On a printer's moving head, a finned heat sink 22 mm across needs forced air, and the wiring needs a fixed socket; this part provides both. The origin is the sink's axis, 0.2 mm above the lower plate; an upper plate lies at z 25.2. The upper plate has a notch 14 mm wide over the socket, in which the plug stands. The lower plate has a 34 mm round hole on the axis, in which a heater block, 25 mm along x, 15 mm along y and at 230 °C, reaches up to z −6.7. Fins fill z 2 to 22. Round posts, 6.35 mm thick, stand between the plates at (±21.65, 12.5) and (0, −25). A 25 mm fan, 10 mm deep with holes on a 20 mm square, blows from the +y side, and the air leaves toward −y. The four-way socket snaps into a panel 1.4 to 2.5 mm thick with a 7.2 mm square cut-out crossed by one of 10.9 × 4.1 mm. It is centred on (15.2, −8.75), turned 120° clockwise, with the panel's top at z 25. Air reaches 45 °C and the sink 60 °C. Low mass matters. We need 2,000 a year.

Duct, post holes and socket panel all open along z, and only the fan's mouth and pilots lie across it, so a mould would need one slide for one part per machine. At 2,000 a year such a mould is worth a quote. Filament printing in ABS avoids the tool, and ABS stays firm at 60 °C. The duct's lower rim, though, passes 6.7 mm over the ends of the 230 °C heater block, and ABS softens near 100 °C. Measure the rim with the block at 230 °C, the fan running and the air at 45 °C before the series is printed; if it passes 80 °C, print the part in polycarbonate.

A duct of 24 mm bore and 1.4 mm wall leaves 1 mm round the fins, so the air goes between them. It is 25 mm high, cut away beyond y −6 as the outlet, and flat at y 14.4 for the fan. An octagonal mouth 22 mm across leads from fan to fins.

Two collars with 6.6 mm holes slide over the posts at +y. The plates above and below trap the part, so it needs no screws of its own. Two countersunk 1.8 mm pilots on a diagonal take the fan's tapping screws.

The socket's panel is a 2 mm shelf, 18 mm wide, on two thin legs. These carry the push of plugging in down to the lower plate.

The part in build123d (millimetres):

```python
"""Fan shroud. A duct round the heat sink, on two of the posts: the small fan on its +y face blows through the fins. A shelf on two legs is the panel of the head's socket."""

import math
from build123d import *

TOWERS = {"X": 120, "Y": 240, "Z": 0}  # in degrees; the socket's shelf is turned clockwise by X
BOARD = 6
STANDOFF_R = 25
STANDOFF_D = 6.35
HEAD_SOCKET_Y = 17.5
PANEL_CUT, EAR_CUT, SHELF_T = (7.2, 7.2), (10.9, 4.1), 2  # cut-out and panel of a four-way Micro-Fit 3.0 housing
SHELF_W, SHELF_Y = 18, (9.5, 13.5, 24)  # the shelf's width; its root, the front of its free leg, and its rear edge
HEAD_D = 22
HOT_FAN_W = 25
HOT_FAN_Y = 14.4
SHROUD_WALL = 1.4
HOT_FAN_HOLES = 20
DUCT_D = HEAD_D + 2
DUCT_LIP = 6
COLLAR_H = 10
FAN_PILOT, FAN_LEAD_IN = 1.8, 0.4  # for the fan's two 2.2 tapping screws
SUBTRACT = Mode.SUBTRACT
ON = (Align.CENTER, Align.CENTER, Align.MIN)
COS30 = math.cos(math.radians(30))


def span(x, y, mode=Mode.ADD):
    """A rectangle between two x and two y."""
    with Locations((sum(x) / 2, sum(y) / 2)):
        Rectangle(abs(x[1] - x[0]), abs(y[1] - y[0]), mode=mode)


def holes(d, *points):
    with Locations(*points):
        Circle(d / 2, mode=SUBTRACT)


def across(middle, thickness=BOARD):
    return middle - thickness / 2, middle + thickness / 2


FAN_SEAT = Pos(0, HOT_FAN_Y, HOT_FAN_W / 2) * Rot(-90, 0, 0)
FAN_SCREWS = [FAN_SEAT * Pos(s * HOT_FAN_HOLES / 2, -s * HOT_FAN_HOLES / 2) for s in (-1, 1)]

x, y, outer = STANDOFF_R * COS30, STANDOFF_R / 2, DUCT_D / 2 + SHROUD_WALL
(root, leg, rear), toward_rear = SHELF_Y, Rot(0, 0, -TOWERS["X"])
with BuildPart() as shroud:
    with BuildSketch():
        Circle(outer)
        span(across(0, 2 * outer), (0, HOT_FAN_Y))
        span(across(0, 2 * outer), (-outer, -DUCT_LIP), SUBTRACT)
        with Locations(toward_rear):
            for s, front in ((-1, root), (1, leg)):
                span((s * SHELF_W / 2, s * (SHELF_W / 2 - SHROUD_WALL)), (front, rear - 2))
    extrude(amount=HOT_FAN_W)
    with BuildSketch(Plane.XY.offset(HOT_FAN_W)), Locations(toward_rear):
        with Locations((0, rear)):
            RectangleRounded(SHELF_W, rear - root, 2, align=(Align.CENTER, Align.MAX))
        with Locations((0, HEAD_SOCKET_Y)):
            Rectangle(*PANEL_CUT, mode=SUBTRACT)
            Rectangle(*EAR_CUT, mode=SUBTRACT)
    extrude(amount=-SHELF_T)
    with BuildSketch(Plane.XY.offset(HOT_FAN_W / 2)):
        span((-x, x), (HOT_FAN_Y - 5, HOT_FAN_Y))
        with Locations((-x, y), (x, y)):
            Circle(STANDOFF_D / 2 + 1.7)
        holes(STANDOFF_D + 0.25, (-x, y), (x, y))
    extrude(amount=COLLAR_H / 2, both=True)
    Cylinder(DUCT_D / 2, HOT_FAN_W, align=ON, mode=SUBTRACT)
    with BuildSketch(Plane.XZ.offset(-HOT_FAN_Y)), Locations((0, HOT_FAN_W / 2)):
        RegularPolygon(HEAD_D / 2, 8, major_radius=False, rotation=22.5)
    extrude(amount=HOT_FAN_Y - 3, mode=SUBTRACT)
    with Locations(*FAN_SCREWS):
        CounterSinkHole(FAN_PILOT / 2, FAN_PILOT / 2 + FAN_LEAD_IN, HOT_FAN_Y, 90)

result = shroud.part
```
